A seabed machine hangs from its camera mast when it is hoisted. This part holds the mast's foot on a horizontal drive housing.

Heights are from the housing's axis:
- The housing is a Ø60 stainless tube, with a Ø14 wire hole under the mast.
- The mast is an anodised aluminium tube, Ø22 outside; its foot stands at 44 mm.
- A stainless post with a cable gland stands inside the mast. Its Ø10 spigot, 3 mm long, points down from 44 mm and must be welded watertight from below.
- Two M3 button-head screws at 53 and 63 mm, on one side, pass through this part and the mast into the post.
- Hoisting pulls up to 700 N along the mast.
- The housing's air space continues up to the post; outside is sea water to 50 m.
- Build rate: 30 a year.

The housing and post are stainless and both joints must be watertight, so this is a turned stainless 316 piece that can be welded to each.

An inner floor, 3 mm thick, divides it. Above the floor a Ø22.3 bore takes the mast over 29 mm. The 0.3 mm of play holds epoxy, which also keeps aluminium and stainless apart. The bonded area is π × 22 × 29 = 2,000 mm², so 700 N is only 0.35 MPa.

Below the floor the piece is hollowed to a skirt with a 2 mm wall. That leaves the post's spigot open for welding from beneath, before the skirt itself is welded on. Its lower end is coped to the Ø60 housing.

The outside is Ø28. Two Ø3.2 holes pass the screws, and Ø6 spot faces, 0.7 mm deep, give their heads a flat seat on the round wall.

The part in CadQuery (millimetres):

```python
"""Mast socket."""

import cadquery as cq

LEAD_IN = 0.5  # chamfer on bores, spigots and shaft ends
SLIP = 0.1  # play of a spigot or a welded stalk
TUBE_PLAY = 0.3  # of a drawn and anodised tube in a welded socket or clamp; in a socket the epoxy fills it
CLOSE = 3.2  # close clearance for M3
BIG_D = 60
MAST_D = 22
NECK_SPIGOT = 10
POST_SPOT = (6, 0.7)
D, BORE = 28, MAST_D + TUBE_PLAY
START, END, FLOOR = 27, 73, 44
SCREWS = [53, 63]
SOCKET_FLOOR, SOCKET_WALL = 3, 2  # and the wall of the skirt under it

skirt, roof, hole = D - 2 * SOCKET_WALL, FLOOR - SOCKET_FLOOR, NECK_SPIGOT + SLIP

socket = (
    cq.Workplane("XZ")
    .polyline([
        (skirt / 2, START),
        (D / 2, START),
        (D / 2, END - LEAD_IN),
        (D / 2 - LEAD_IN, END),
        (BORE / 2 + LEAD_IN, END),
        (BORE / 2, END - LEAD_IN),
        (BORE / 2, FLOOR),
        (hole / 2, FLOOR),
        (hole / 2, roof),
        (skirt / 2, roof),
    ])
    .close()
    .revolve(360, (0, 0), (0, 1))
)

# saddle on the round housing
socket = socket.cut(cq.Workplane("YZ").circle(BIG_D / 2).extrude(D, both=True))

# screw holes and their spot faces, from the +Y side inwards
screws = cq.Workplane("XZ", origin=(0, D / 2, 0)).pushPoints([(0, z) for z in SCREWS])
socket = socket.cut(screws.circle(CLOSE / 2).extrude(D / 6))
socket = socket.cut(screws.circle(POST_SPOT[0] / 2).extrude(POST_SPOT[1]))

result = socket
```
